The bellows under a robot's lift carriage hangs by its top frame. Please design what holds that frame to the carriage.

Datum: the carriage's front face and lower edge, with x from its middle. The frame's top lies 2 mm below that edge. It has M4 threads 23 mm out from the face, at x = −150, 0 and 150, and its outside is 32 mm out. The carriage has two M5 threads at x = ±174, 13 mm above the edge.

The arm's root plate covers the face between x = ±158, down to 1 mm above the edge. Outside that the face is free for 24 mm upward. Side covers stand at ±192.

The bellows weighs 2 kg; hard lifting makes that about 55 N. Dusty hall, 150 a year.

The root plate leaves 1 mm under itself and only the two corners of the carriage free. The bracket is therefore a flat strip that passes below the plate, with a tab bent up at each end.

It is one piece of 2 mm DC01, laser-cut and bent, 380 mm long. The tabs are 29 mm wide, so they stay 3 mm clear of the root plate, and each takes one M5. Between them the upright leg is cut away, together with the first 10 mm of the flat.

Only the frame's two outer threads are used. They lie 11 mm from the tabs, so the load goes almost straight into them and the stiffer frame spans the middle. Each tab carries about 27 N at 21 mm, or 30 MPa in bending.

CAD program (CadQuery, mm):

```python
"""Lower bracket. Passes under the arm's root, with a tab at each end.

X points out from the carriage's face, Y up, and Z along the carriage's width from its middle (the brief's x).
Y = 0 is the strip's underside, 2 mm below the carriage's lower edge."""

import cadquery as cq

CLEAR = {4: 4.5, 5: 5.5, 6: 6.6, 8: 9, 10: 11, 12: 13.5}
COLUMN_W = 370
FACE = COLUMN_W / 2
BELLOWS_FRONT = 294
BELLOWS_SCREWS_X = (-150, 0, 150)
BELLOWS_LINE = BELLOWS_FRONT - 9
RAIL_PAD_SEAT = 10
BLOCK_H = 48
CARRIAGE_T = 19
CARRIAGE_BACK = FACE + RAIL_PAD_SEAT + BLOCK_H
CARRIAGE_FACE = CARRIAGE_BACK + CARRIAGE_T

# An angle: leg a along X, leg b along Y.
a, b = BELLOWS_FRONT - CARRIAGE_FACE, 23
t, r = 2, 2
length = 380
at = 15
screws = (-174, 174)
tab = 29
relief = 10

bracket = (
    cq.Workplane("XY")
    .moveTo(0, b)
    .lineTo(0, r + t)
    .tangentArcPoint((r + t, 0), relative=False)
    .lineTo(a, 0)
    .lineTo(a, t)
    .lineTo(r + t, t)
    .tangentArcPoint((t, r + t), relative=False)
    .lineTo(t, b)
    .close()
    .extrude(length / 2, both=True)
    .cut(cq.Workplane("XY").box(2 * relief, 2 * b, length - 2 * tab))
)

# points are (x, z) and (z, y)
bracket = (
    bracket.copyWorkplane(cq.Workplane("XZ"))
    .pushPoints([(BELLOWS_LINE - CARRIAGE_FACE, z) for z in BELLOWS_SCREWS_X[::2]])
    .hole(CLEAR[4], t)
    .copyWorkplane(cq.Workplane("ZY"))
    .pushPoints([(z, at) for z in screws])
    .hole(CLEAR[5], t)
)

result = bracket
```
